Design the hub that joins a robot vacuum's soft tyre to its steel axle. Datum is the axle's shoulder; plus is toward the arm that carries the wheel.

From the shoulder, a knurled seat of 4.5 mm diameter runs to the axle's end at −4.3, which is tapped M2.5. The screw's head is 5 mm across and 2.1 high.

The tyre is stretched on. Its bore is 57.6 mm, from −7.8 to +9.2, with six slots 3 mm wide that reach a radius of 30.7 mm. On the plus side, a 12.4 mm collar round the axle's bearings comes within 0.2 mm of the shoulder, and the arm's flat face lies at +10.2.

The wheel carries up to 32 N and must pass 0.9 N·m when the motor stalls. Hair and grit are everywhere down there. Quantity: 100,000 a year.

The collar needs room inside the wheel, so the hub is a cup that opens toward the arm. Collar and cup overlap, and hair has to find its way round both. ABS is stiff and cheap enough, and is injection moulded.

The rim is 59 mm across, which stretches the tyre by 1.4 mm, and six keys fill the tyre's slots so it cannot creep round. Rim and floor are 2 mm thick. Six ribs, 1.4 mm thick, tie the rim to an 11 mm boss.

The boss presses on the knurl with only 0.06 mm of interference, since ABS would crack with more. Between the chamfers about 3.7 mm of the knurl grips, and at stall it shears at 900 / (2π × 2.25² × 3.7) = 7.6 MPa, which is moderate. The screw clamps a 1.4 mm web on the axle's end, and its head lies in a recess 2.1 mm deep.

CAD program (build123d, mm):

```python
"""Wheel hub. z runs along the axle toward the arm, and is 0 at the arm's flat face; the axle's shoulder lies at z = -10.2."""

from build123d import *

EDGE = 0.3  # chamfer of shaft ends, and lead-in of bores
WALL = 2
DRAFT = 0.6
CORNER_R = WALL / 2  # inside corners between walls
HUB_PRESS = 0.06
WHEEL_X = 115
WHEEL_W = 17
HUB_R = 29.5
ARM_X = 124.5
HUB_SEAT_D = 4.5
AXLE_FROM = -14.5
AXLE_KNURLS = (-10.2, 7)


def rect(x0, x1, y0, y1, r=0):
    with BuildSketch() as s:
        with Locations(((x0 + x1) / 2, (y0 + y1) / 2)):
            RectangleRounded(abs(x1 - x0), abs(y1 - y0), r) if r else Rectangle(abs(x1 - x0), abs(y1 - y0))
    return s.sketch


def disc(d, *centres):
    with BuildSketch() as s:
        with Locations(*(centres or [(0, 0)])):
            Circle(d / 2)
    return s.sketch


def pattern(sketch, count, start=0):
    with BuildSketch() as s:
        with PolarLocations(0, count, start):
            add(sketch)
    return s.sketch


def prism(sketch, a, b, axis="Z", draft=None):
    """The sketch extruded from a to b on an axis, narrowing by the draft; lands of 3 mm or less stay straight."""
    plane, sign = {"X": (Plane.YZ, 1), "Y": (Plane.XZ, -1), "Z": (Plane.XY, 1)}[axis]
    start, way = plane.offset(sign * a), plane.z_dir * sign * (b - a)
    angle = DRAFT * (abs(b - a) > 3.01) if draft is None else draft
    solids = [Solid.extrude(start * face, way) for face in sketch.faces()]
    if angle:
        walls = lambda solid: [f for f in solid.faces() if abs(f.normal_at().dot(plane.z_dir)) < 0.5]
        solids = [s.draft(walls(s), Plane(start.origin, z_dir=way), angle) for s in solids]
    return Part(solids)


def pad(sketch, a, b, axis="Z", draft=None):
    add(prism(sketch, a, b, axis, draft))


def cut(sketch, a, b, axis="Z", draft=None):
    add(prism(sketch, a, b, axis, draft), mode=Mode.SUBTRACT)


def bore(sketch, a, b, axis="Z"):
    cut(sketch, a, b, axis, 0)


def lead_in(d, centres, mouth, way, axis="Z"):
    """Chamfers bores of diameter d that run from mouth toward way (1 or -1)."""
    cut(disc(d + 2 * EDGE, *centres), mouth, mouth + way * 1.5 * EDGE, axis, 45)


def inside_corners(part):
    """The sharp edges in which two faces meet hollow."""
    first, hollow = {}, ShapeList()
    for face in part.faces():
        for edge in face.edges():
            at, other = edge @ 0.5, first.setdefault(edge, face)
            if face.normal_at(at).cross(edge % 0.5).dot(other.normal_at(at)) > 0.6:
                hollow.append(edge)
    return hollow


def round_inside(part, r=CORNER_R, where=lambda at: True):
    """Rounds the inside corners that the piece has so far, or those whose middles lie somewhere."""
    fillet(inside_corners(part).filter_by(lambda edge: where(edge @ 0.5)), r)


def level(*heights):
    return lambda at: any(abs(at.Z - z) < 0.01 for z in heights)


WHEEL_Z = (WHEEL_X - WHEEL_W / 2 - ARM_X, WHEEL_X + WHEEL_W / 2 - ARM_X)  # the tyre's faces, on the arm's z


def hub_keys():
    return pattern(rect(HUB_R - 2, HUB_R + 1.2, -1.5, 1.5), 6)


web = AXLE_FROM - 1.4
with BuildPart() as p:
    pad(disc(2 * HUB_R) + hub_keys(), *WHEEL_Z[::-1])
    cut(disc(2 * (HUB_R - WALL)), WHEEL_Z[1], WHEEL_Z[0] + WALL)
    round_inside(p, where=level(WHEEL_Z[0] + WALL))
    pad(disc(11), WHEEL_Z[0] + WALL, AXLE_KNURLS[0])
    pad(pattern(rect(5, HUB_R - 1, -0.7, 0.7), 6), WHEEL_Z[0] + WALL, AXLE_KNURLS[0] - 1)
    bore(disc(HUB_SEAT_D - HUB_PRESS), AXLE_FROM, AXLE_KNURLS[0])
    lead_in(HUB_SEAT_D - HUB_PRESS, [(0, 0)], AXLE_KNURLS[0], -1)
    cut(disc(6), WHEEL_Z[0], web)
    cut(disc(2.7), web, AXLE_FROM)

result = p.part
```
